- Closes the top and sides of a small air conditioner that stands half inside a housing. Its condenser fan draws about 0.19 m³/s (estimate) through the sides.
- Datums: the step under it, its middle, and the front cover's back face.
- Housing opening: 448 x 288 mm, closed by foam. Air may enter only from 162 mm back; openings at most 10 mm wide.
- Pan inside: 440 mm wide, rim 33 mm up. Screws in each side, back/up: 81/24, 205/23, 356/16 mm.
- Screw heads that stand out of the pan, 8 mm across: the bulkhead's in each side, 136 mm back and 25 mm up; the condenser's in the rear, at +188 mm and 17 mm up.
- Coil end plates: rear faces 392 mm back, M4 nuts 260 mm up at -205 and +190 mm.
- Front cover: screws at ±212 mm, 95 and 255 mm up.
- Hose tail on the + side: 16 mm collar, 328 mm back, 13.5 mm up.
- Fitted from above. Carries only the front cover.
- Mains parts inside: the hood is earthed by an M4 stud in its front, at +212 mm and 135 mm up.
- Damp void, up to 40 °C; 300 a year.

It has to drop over a finished machine, so I make it a hood, open below, in front and behind. It is one piece of 1 mm DC01, laser-cut, folded and powder-coated against the damp.

At 442 mm wide and 286 mm above the step, it leaves 3 mm for foam at each side and 2 mm on top. The sides lap the pan's rim.

Each side has 32 slots of 78 x 8.5 mm and two of 78 x 5 mm, all behind the foam. Together they open 0.043 m², so the air enters at 0.19/0.043 = 4.4 m/s.

At the back, ears from the top fold down over the side flanges with 0.1 mm of play. One M4 screw in each then ties top, side and coil plate together, and the corners need no weld. The tongue between the ears was meant to steady the coil, but hangs 4.7 mm clear of its fins and does nothing. The end plates hold the coil, so the tongue should go.

Flanges 18 mm wide take the front cover's screws. The one on the + side also takes the earth stud; round its hole the steel is kept free of powder, which would insulate it. A notch 20 mm wide, open below, lets the + side slide down past the hose tail.

The model, in FreeCAD:

```python
"""Cabinet.

x runs backward, y from the middle and z up. The front cover's back face is at x = 24, and the step at z = 165.
"""

import math
import FreeCAD as App
import Part
from FreeCAD import Vector

SHEET = 1.2  # the brackets outside its sides, which hold the cooler to the step
THIN = 1.0  # cooler
THIN_BEND = 2 * THIN
RELIEF, FOLD_GAP = 2, 3  # a flange stops this short of an edge, and of another fold
PILOT = 3.2
CLEAR_4 = 4.5
STUD_4 = 4  # self-clinching studs
WIDTH = 600
SIDE = WIDTH / 2
STEP_Z = 165
COOLER_FRONT, COOLER_REAR, COOLER_SIDE, COOLER_TOP = 24, 418, 221, 451
HEM_X, HEM_Z = 407, STEP_Z + 6  # the lowest part of its sides
SLOT_X, SLOT_LENGTH, SLOT_WIDTH = (259, 351), 78, 8.5
SLOT_TOP, SLOT_PITCH, SLOT_ROWS = 430.5, 14.2, 16
LOW_SLOT_Z, LOW_SLOT_WIDTH = 204, 5
CURTAIN_X, CURTAIN_PITCH, CURTAIN_HOLES = 205, 76, 4  # for a window curtain, left empty
CABINET_SCREWS = ((229, 188), (380, 181))
REAR_FLANGE = {-1: 24, 1: 37}  # the far one covers the return bends
FAR_FLANGE_TAPER = (8, 33)  # it narrows under its ear: by how much, and over what height
CORNER_SLIT = 14  # open at both upper corners, down to the side flanges
EAR_X = COOLER_REAR + 0.1  # the ears fold down over the side flanges with this much play
EAR_Z, EAR_EXTRA, EAR_CORNER = 411, 9, 3
EAR_SCREW, EAR_SCREW_Z = 10, 425
BROW, COIL_TONGUE, COIL_TONGUE_Z = 7, (60, 80), 426  # the top's rear flange; its tongue's width at tip and root
FRONT_FLANGE = 18
PAN_REAR = COOLER_REAR - 2 * THIN
PAN_Z = 179
PAN_RIM = 198
PAN_KNEE_X, PAN_FALL, SUMP_X = 256, 4, (319, 337)
WATER_Z = 173  # the outlet holds this
SPIGOT_X = 352
SPIGOT_D = 13
SPIGOT_BORE = 11
SPIGOT_Z = WATER_Z + SPIGOT_BORE / 2
COOLER_BRACKET_X = 105
COOLER_BRACKET_SCREW_Z = 189
PAN_SCREW_Z = 190
COIL_Y = -195
CONDENSER_LENGTH = 375
CONDENSER_END = COIL_Y + CONDENSER_LENGTH
CONDENSER_SCREW_Y, CONDENSER_SCREW_Z = CONDENSER_END + 8, 182
BULKHEAD_X = 170
BULKHEAD_FLANGE = 20
BULKHEAD_SCREW_X = BULKHEAD_X - BULKHEAD_FLANGE / 2
FRONT_WALL = 2.1
FRONT_SCREW_Y, FRONT_SCREW_Z = 212, (260, 420)
CABINET_BOND_Z = 300  # earth stud for the painted cabinet
X, Y, Z = Vector(1, 0, 0), Vector(0, 1, 0), Vector(0, 0, 1)
BOTH = (-1, 1)

SCREWS = {
    "cabinet": [Vector(x, way * COOLER_SIDE, z) for way in BOTH for x, z in CABINET_SCREWS],
    "front": [Vector(COOLER_FRONT - FRONT_WALL, way * FRONT_SCREW_Y, z) for way in BOTH for z in FRONT_SCREW_Z],
    "cooler bracket": [Vector(COOLER_BRACKET_X, way * (COOLER_SIDE + SHEET), COOLER_BRACKET_SCREW_Z) for way in BOTH],
}
EAR_SCREWS = [Vector(EAR_X, y, EAR_SCREW_Z) for y in (COIL_Y - EAR_SCREW, CONDENSER_END + EAR_SCREW)]  # blunt, and too short to reach a tube
EARTH_STUDS = {"cabinet": [Vector(COOLER_FRONT, FRONT_SCREW_Y, CABINET_BOND_Z)]}


def face(start, *steps):
    """A face bounded by lines to points, and by arcs given as (middle, end)."""
    edges, last = [], start
    for step in steps + (start,):
        if isinstance(step, tuple):
            edges.append(Part.Arc(last, step[0], step[1]).toShape())
            last = step[1]
        elif (step - last).Length > 1e-6:
            edges.append(Part.LineSegment(last, step).toShape())
            last = step
    return Part.Face(Part.Wire(edges))


def bend(centre, a, b, r):
    """A quarter turn about centre, from direction a to direction b."""
    return (centre + (a + b) * (r * math.sqrt(0.5)), centre + b * r)


def slot(a, b, d, through):
    """A slot of width d between the centres a and b."""
    r = d / 2
    along = (b - a).normalize()
    side = along.cross(Vector(through).normalize())
    return face(a + side * r, b + side * r, (b + along * r, b - side * r),
                a - side * r, (a - along * r, a + side * r)).extrude(through)


def holes(places, out, d, reach=6):
    return [Part.makeCylinder(d / 2, 2 * reach, place - out * reach, out) for place in places]


def flange(start, end, back, rise, length, t):
    """A square fold. Its outside corner runs from start to end; the sheet lies toward back and the flange stands toward rise."""
    r = 2 * t
    centre = start + (back + rise) * r
    return face(start + back * r,
                bend(centre, -rise, -back, r),
                start + rise * length,
                start + rise * length + back * t,
                start + rise * r + back * t,
                bend(centre, -back, -rise, r - t)).extrude(end - start)


front, rear = COOLER_FRONT + THIN_BEND, COOLER_REAR - THIN - THIN_BEND
eave, slit, corner = COOLER_TOP - 2 * THIN_BEND, COOLER_TOP - CORNER_SLIT, COOLER_SIDE - FOLD_GAP

# top and sides, folded from one sheet
inner = COOLER_SIDE - THIN
bend_y, bend_z = COOLER_SIDE - THIN_BEND, COOLER_TOP - THIN_BEND
right, left = Vector(front, bend_y, bend_z), Vector(front, -bend_y, bend_z)
cabinet = face(
    Vector(front, COOLER_SIDE, HEM_Z),
    Vector(front, COOLER_SIDE, bend_z),
    bend(right, Y, Z, THIN_BEND),
    Vector(front, -bend_y, COOLER_TOP),
    bend(left, Z, -Y, THIN_BEND),
    Vector(front, -COOLER_SIDE, HEM_Z),
    Vector(front, -inner, HEM_Z),
    Vector(front, -inner, bend_z),
    bend(left, -Y, Z, THIN),
    Vector(front, bend_y, COOLER_TOP - THIN),
    bend(right, Z, Y, THIN),
    Vector(front, inner, HEM_Z),
).extrude(X * (rear - front))

# the hem falls with the pan
across = Y * (2 * SIDE)
hem = [(front, HEM_Z), (HEM_X, HEM_Z), (SUMP_X[0], PAN_Z - PAN_FALL), (PAN_KNEE_X, PAN_Z), (front, PAN_Z)]
cuts = [face(*[Vector(x, -SIDE, z) for x, z in hem]).extrude(across)]
cuts.append(slot(Vector(BULKHEAD_SCREW_X, -SIDE, 2 * PAN_Z - PAN_SCREW_Z),
                 Vector(BULKHEAD_SCREW_X, -SIDE, PAN_SCREW_Z), 12, across))  # passes the bulkhead's screw
slot_rows = [(SLOT_TOP - k * SLOT_PITCH, SLOT_WIDTH) for k in range(SLOT_ROWS)] + [(LOW_SLOT_Z, LOW_SLOT_WIDTH)]
for x in SLOT_X:
    for z, width in slot_rows:
        half = (SLOT_LENGTH - width) / 2
        cuts.append(slot(Vector(x - half, -SIDE, z), Vector(x + half, -SIDE, z), width, across))
for k in range(CURTAIN_HOLES):
    cuts.append(Part.makeCylinder(CLEAR_4 / 2, 2 * SIDE, Vector(CURTAIN_X, -SIDE, LOW_SLOT_Z + k * CURTAIN_PITCH), Y))
cabinet = cabinet.cut(cuts)

flanges = []
for way in BOTH:
    y = way * COOLER_SIDE
    flanges.append(flange(Vector(COOLER_REAR - THIN, y, HEM_Z), Vector(COOLER_REAR - THIN, y, slit),
                          -X, Y * -way, REAR_FLANGE[way], THIN))
    flanges.append(flange(Vector(COOLER_FRONT, y, PAN_RIM + RELIEF), Vector(COOLER_FRONT, y, eave),
                          X, Y * -way, FRONT_FLANGE, THIN))
cabinet = cabinet.fuse(flanges).removeSplitter()

condenser_slot = slot(Vector(PAN_REAR, CONDENSER_SCREW_Y - 3, 2 * HEM_Z - CONDENSER_SCREW_Z),
                      Vector(PAN_REAR, CONDENSER_SCREW_Y - 3, CONDENSER_SCREW_Z), 20, X * THIN)  # passes the condenser's screw
edge, (less, run) = COOLER_SIDE - REAR_FLANGE[1], FAR_FLANGE_TAPER
taper = face(Vector(PAN_REAR, edge, HEM_Z), Vector(PAN_REAR, edge + less, HEM_Z),
             Vector(PAN_REAR, edge + less, EAR_Z - run), Vector(PAN_REAR, edge, EAR_Z)).extrude(X * THIN)
spigot_slot = slot(Vector(SPIGOT_X, COOLER_SIDE, 2 * HEM_Z - SPIGOT_Z),
                   Vector(SPIGOT_X, COOLER_SIDE, SPIGOT_Z), SPIGOT_D + 7, Y * -THIN)  # passes the drain spigot
cabinet = cabinet.cut([condenser_slot, taper, spigot_slot])

brow = [
    Part.makeBox(EAR_X - THIN_BEND - rear, 2 * corner, THIN, Vector(rear, -corner, COOLER_TOP - THIN)),
    flange(Vector(EAR_X, -corner, COOLER_TOP), Vector(EAR_X, corner, COOLER_TOP), -X, -Z, BROW, THIN),
]
# an ear over each side flange, and a tongue that hangs 4.7 mm behind the coil's fins
ear_z = EAR_Z + EAR_CORNER
for way in BOTH:
    out = Y * way
    outer_y, inner_y = way * corner, way * (COOLER_SIDE - REAR_FLANGE[way] - EAR_EXTRA)
    brow.append(face(
        Vector(EAR_X, outer_y, eave),
        Vector(EAR_X, outer_y, ear_z),
        bend(Vector(EAR_X, outer_y - way * EAR_CORNER, ear_z), out, -Z, EAR_CORNER),
        Vector(EAR_X, inner_y + way * EAR_CORNER, EAR_Z),
        bend(Vector(EAR_X, inner_y + way * EAR_CORNER, ear_z), -Z, -out, EAR_CORNER),
        Vector(EAR_X, inner_y, eave),
    ).extrude(X * -THIN))
tip, root = (width / 2 for width in COIL_TONGUE)
brow.append(face(Vector(EAR_X, -tip, COIL_TONGUE_Z), Vector(EAR_X, tip, COIL_TONGUE_Z),
                 Vector(EAR_X, root, eave), Vector(EAR_X, -root, eave)).extrude(X * -THIN))
cabinet = cabinet.fuse(brow).removeSplitter()

cabinet = cabinet.cut(
    holes(EAR_SCREWS, X, CLEAR_4)
    + holes(SCREWS["cabinet"] + SCREWS["cooler bracket"], Y, CLEAR_4)
    + holes(SCREWS["front"], X, PILOT)
    + holes(EARTH_STUDS["cabinet"], X, STUD_4)
)

result = cabinet.removeSplitter()
Part.show(result)
```
